- A padded wrist rests in this part while a machine swings the arm.
- Datum: the limb's axis; x along it, y up, z away from the mounting.
- Mounting: a flat face at z = -36, 28 mm long, from y = 0 to 15, with two M4 threads at x = ±8, y = 8.
- Wrists: 120 to 170 mm girth, on foam 6 mm thick.
- One strap, 30 mm wide and 1.5 thick, must draw the slimmest wrist tight. It enters on the mounting side, just above the mounting face. Its end holds on a patch of hook tape, 25 mm square, from y = 35 up.
- Load: 20 N in use, 106 N for seconds in a stall.
- No screw head may reach the foam.
- Disinfected between patients. 300 a year.

I want a thin, stiff shell that wipes clean: 3 mm 6061 sheet, laser-cut, rolled, countersunk, tumbled and powder-coated.

Seen from the end it is a J. The flat side rises 68 mm above the limb's axis, enough for the hook tape. A quarter roll of 36 mm outer radius carries the wrist. The far side turns up by only 30 degrees and ends in a 13 mm lip. A full trough would hold the strap away from a slim wrist. Over the foam, 56 mm stays free between side and lip, and a 170 mm wrist is 54 across.

The strap's slot is 33 x 6 mm, centred at y = 19, just clear of the mounting. That is longer than the 32 mm body is wide, so two ears leave 5 mm of metal at its ends.

In a stall, 106 N x 36 mm bends the sheet below its mounting with 3,800 / 48 = 80 MPa. Countersinks take the M4 heads.

The model, in build123d:

```python
"""Wrist cradle."""

import math
from build123d import *

def polar(radius, turn):
    return radius * math.cos(math.radians(turn)), radius * math.sin(math.radians(turn))


CRADLE_T = 3
SCREW_Y = 8
SCREW_HOLE = 4.8
SLOT_Y = 19
SLOT_W = 6
FAR_ROLL = 30
ARM_R = 53
CUFF_R = 36
CUFF_W = 32
CUFF_WING_H = 68
CUFF_STRAP_W = 30
CUFF_LIP = 13
CUFF_EARS = (43, 18)
CUFF_SCREWS = [(x, SCREW_Y) for x in (-8, 8)]
CLEAR = {3: 3.4, 4: 4.5, 5: 5.5, 6: 6.6, 8: 9}
UP = (Align.CENTER, Align.CENTER, Align.MIN)
X, Y, Z = Vector(1, 0, 0), Vector(0, 1, 0), Vector(0, 0, 1)


def bend(before, corner, after, radius):
    """Where an arc of that radius starts, is half done and ends in a corner."""
    back, on_ = (before - corner).normalized(), (after - corner).normalized()
    half = math.radians(back.get_angle(on_)) / 2
    middle = corner + (back + on_).normalized() * radius * (1 / math.sin(half) - 1)
    return corner + back * radius / math.tan(half), middle, corner + on_ * radius / math.tan(half)


def outline(plane, corners):
    """A closed sketch through corners (x, y) or (x, y, radius)."""
    points = [Vector(c[0], c[1]) for c in corners]
    turns = [bend(points[k - 1], p, points[(k + 1) % len(points)], c[2]) if len(c) > 2 and c[2] else (p, None, p)
             for k, (p, c) in enumerate(zip(points, corners))]
    with BuildSketch(plane) as sketch:
        with BuildLine():
            for (start, middle, end), following in zip(turns, turns[1:] + turns[:1]):
                if middle is not None:
                    ThreePointArc(start, middle, end)
                if (following[0] - end).length > 1e-6:
                    Line(end, following[0])
        make_face()
    return sketch.sketch


def on(place, way):
    return Plane(origin=place, z_dir=way).location


def pins(places, way, d, length, end_d=None, mode=Mode.ADD):
    with Locations(*[on(p, way) for p in places]):
        if end_d is None:
            Cylinder(d / 2, length, align=UP, mode=mode)
        else:
            Cone(d / 2, end_d / 2, length, align=UP, mode=mode)


def holes(places, way, d, depth, lead_in=0.0):
    pins(places, way, d, depth, mode=Mode.SUBTRACT)
    if lead_in:
        pins(places, way, d + 2 * lead_in, lead_in + 0.2, d - 0.4, mode=Mode.SUBTRACT)


def countersunk(places, way, d, depth, hole=None):
    """For ISO 10642 heads."""
    hole = hole or CLEAR[d]
    holes(places, way, hole, depth, lead_in=(2.24 * d - hole) / 2)


def oblong(plane, length, width):
    with BuildSketch(plane) as sketch:
        SlotOverall(length, width)
    return sketch.sketch


def plan(y):
    """The arm's x and z, at that y."""
    return Plane.XZ.offset(-y)


def both_ends(half):
    """A symmetric outline from its half on the +x side."""
    return half + [(-c[0], *c[1:]) for c in half[::-1]]


def wing(belly, width, height, rim=0):
    """The flat part of a cradle or pad above its rolled belly, with the pad's rim all round."""
    belly, width, height, corner = belly / 2 + rim, width / 2 + rim, height + rim, min(14, width / 2 - 4) + rim
    return both_ends([(belly, 0), *([(belly, 6, 6), (width, 22, 10)] if belly > width else []), (width, height, corner)])


CUFF_WINGS = [(CUFF_W, CUFF_W, CUFF_WING_H), (CUFF_W, CUFF_W, CUFF_LIP)]
CUFF_SLOT = (SLOT_Y, CUFF_STRAP_W + SLOT_W / 2)


def on_belly(radius, floor, turn, onward=0):
    """The (y, z) of a point on the far roll, that turn from its bottom, or that far on along the tangent."""
    (down, out), (ahead, up) = polar(radius, turn), polar(onward, turn)
    return up - down, floor + out + ahead


def trough(radius, thickness, wings, floor=0, rim=0):
    """A J along x: the flat wing, a quarter roll of that outer radius, a flat floor, a short roll and the flat lip."""
    near, far = (belly / 2 + rim for belly, *_ in wings)
    for half, centre, way, turn in ((near, 0, X, 90), (far, floor, -X, FAR_ROLL)):
        edge = [(-half, -radius), (half, -radius), (half, thickness - radius), (-half, thickness - radius)]
        revolve(outline(Plane.XY.offset(centre), edge), Axis(Z * centre, way), turn)
    extrude(outline(Plane.XY.offset(-radius), wing(*wings[0], rim)), thickness, dir=Z)
    lip = Plane(origin=(0, *on_belly(radius, floor, FAR_ROLL)), x_dir=X, z_dir=(0, *on_belly(1, 0, FAR_ROLL)))
    extrude(outline(lip, wing(*wings[1], rim)), thickness, dir=-lip.z_dir)
    if floor:
        extrude(outline(plan(-radius), both_ends([(near, 0), (far, floor)])), thickness, dir=Y)


def strap_slot(y, length):
    extrude(oblong(Plane.XY.shift_origin((0, y, 0)), length, SLOT_W), ARM_R, dir=-Z, mode=Mode.SUBTRACT)


with BuildPart() as cradle:
    trough(CUFF_R, CRADLE_T, CUFF_WINGS)
    extrude(oblong(Plane.XY.offset(-CUFF_R).shift_origin((0, SLOT_Y, -CUFF_R)), *CUFF_EARS), CRADLE_T)
    strap_slot(*CUFF_SLOT)
    countersunk([(x, y, CRADLE_T - CUFF_R) for x, y in CUFF_SCREWS], -Z, 4, CRADLE_T, SCREW_HOLE)

result = cradle.part
```
